One circuit board runs a toy quadcopter's motors, radio and charging; it is clamped in a 0.8 mm gap between the shells' bosses by 1.2 screws at (±11, ±11.3), in mm from its centre, x forward. The walls around it bulge inward as arcs of radius 23.3 about (±35.8, 0) and 18.3 about (0, ±29), with room out to radius 22.1 between them, and 0.9 locating pins stand at (±11.67, ±9.26) and (±13.44, ±8.58), the outer ones tied to the wall by 0.8 wide ribs that rise level with the board's top. The cell's plug, 5.64 × 1.35, must come up past the front edge; a switch has 0.8 pegs at (±1.5, 8.88), a rear socket has 0.32 square pins at (−8.75, ±0.63), an aerial's stripped end solders in at (−5, 2.75), and 100,000 boards are made a year.

Most of the outline comes from the walls. I follow their arcs 0.2 mm inside, which gives 24.6 × 21 mm at the waist before the front notch, and run the four corners out to radius 20.6 for more area. The board is etched FR4, 0.8 mm thick to fill the clamping gap.

The pins do the locating. The inner ones pass through 1.2 mm holes, with 0.15 mm clear all round. The outer ones have their centres only 0.45 mm inside the edge, where a 1.2 mm hole would break out, so they get slots open to the edge, 1.2 mm wide to clear the ribs by 0.2 mm a side. The screw holes are 1.6 mm, so the screws don't fight the pins.

A notch 6.2 mm wide, from x = 10 mm to the front edge, lets the cell's plug through end first. The switch's pegs have 0.9 mm holes. The socket's square pins measure 0.45 mm across corners and go into 0.5 mm holes.

CAD program (CadQuery, mm):

```python
"""Flight board. It follows the shell's wall, with a corner toward each motor; its underside is z = 0."""

import math
import cadquery as cq

WALL = 0.8
CORNERS = ((1, 1), (-1, 1), (-1, -1), (1, -1))  # front left, rear left, rear right, front right
WAIST_X, WAIST_X_R = 13.3, 22.5
WAIST_Y, WAIST_Y_R = 11.5, 17.5
BOARD_T, BOARD_PLAY, BOARD_R, BOARD_CORNER_R, BOARD_HOLE_D = 0.8, 0.2, 20.6, 0.6, 1.6
NOTCH_X, NOTCH_W = 10, 6.2  # the way of the cell's plug and leads
FORK_ANGLE = 21
FORK_OFF_WALL = 1.6
PRONG_PITCH = 1.9
PRONG_HOLE_D = 1.2
FORK_R = WAIST_X_R + WALL + FORK_OFF_WALL
FORK_X, FORK_Y = WAIST_X + WAIST_X_R - FORK_R * math.cos(math.radians(FORK_ANGLE)), FORK_R * math.sin(math.radians(FORK_ANGLE))
FORKS = [
    cq.Location((sx * FORK_X, sy * FORK_Y, 0), (0, 0, 1), 90 - 90 * sx - sx * sy * FORK_ANGLE) for sx, sy in CORNERS
]  # x points to the wall
SCREW_X, SCREW_Y = 11, 11.3
SCREWS = [(sx * SCREW_X, sy * SCREW_Y) for sx, sy in CORNERS]
CHARGE_X = -8.75
CHARGE_PITCH = 1.25
CHARGE_HOLE_D = 0.5
SWITCH_Y = 8.55
SWITCH_PEG_PITCH = 3
SWITCH_PEG_Y = 0.33
SWITCH_HOLE_D = 0.9
AERIAL_X = -5
AERIAL_Y = 2.75
AERIAL_HOLE_D = 0.5

inset = WALL + BOARD_PLAY
part = cq.Workplane("XY").circle(BOARD_R).extrude(BOARD_T)
for waist, radius, start in ((WAIST_X, WAIST_X_R, 0), (WAIST_Y, WAIST_Y_R, 90)):
    part = part.polarArray(waist + radius, start, 360, 2).circle(radius + inset).cutBlind(BOARD_T)
part = (
    part.moveTo(NOTCH_X + BOARD_R / 2, 0)
    .rect(BOARD_R, NOTCH_W)
    .cutBlind(BOARD_T)
    .edges("|Z")
    .filter(lambda corner: abs(corner.Center().y) > WALL and abs(corner.Center().x) > WALL)
    .fillet(BOARD_CORNER_R)
)

result = (
    part.pushPoints([fork * cq.Location((PRONG_PITCH, 0, 0)) for fork in FORKS])
    .slot2D(PRONG_PITCH + PRONG_HOLE_D, PRONG_HOLE_D)
    .cutBlind(BOARD_T)
    .pushPoints(SCREWS)
    .circle(BOARD_HOLE_D / 2)
    .cutBlind(BOARD_T)
    .pushPoints([fork * cq.Location((-PRONG_PITCH / 2, 0, 0)) for fork in FORKS])
    .circle(PRONG_HOLE_D / 2)
    .cutBlind(BOARD_T)
    .pushPoints([(side * SWITCH_PEG_PITCH / 2, SWITCH_Y + SWITCH_PEG_Y) for side in (-1, 1)])
    .circle(SWITCH_HOLE_D / 2)
    .cutBlind(BOARD_T)
    .pushPoints([(CHARGE_X, side * CHARGE_PITCH / 2) for side in (-1, 1)])
    .circle(CHARGE_HOLE_D / 2)
    .cutBlind(BOARD_T)
    .pushPoints([(AERIAL_X, AERIAL_Y)])
    .circle(AERIAL_HOLE_D / 2)
    .cutBlind(BOARD_T)
)
```
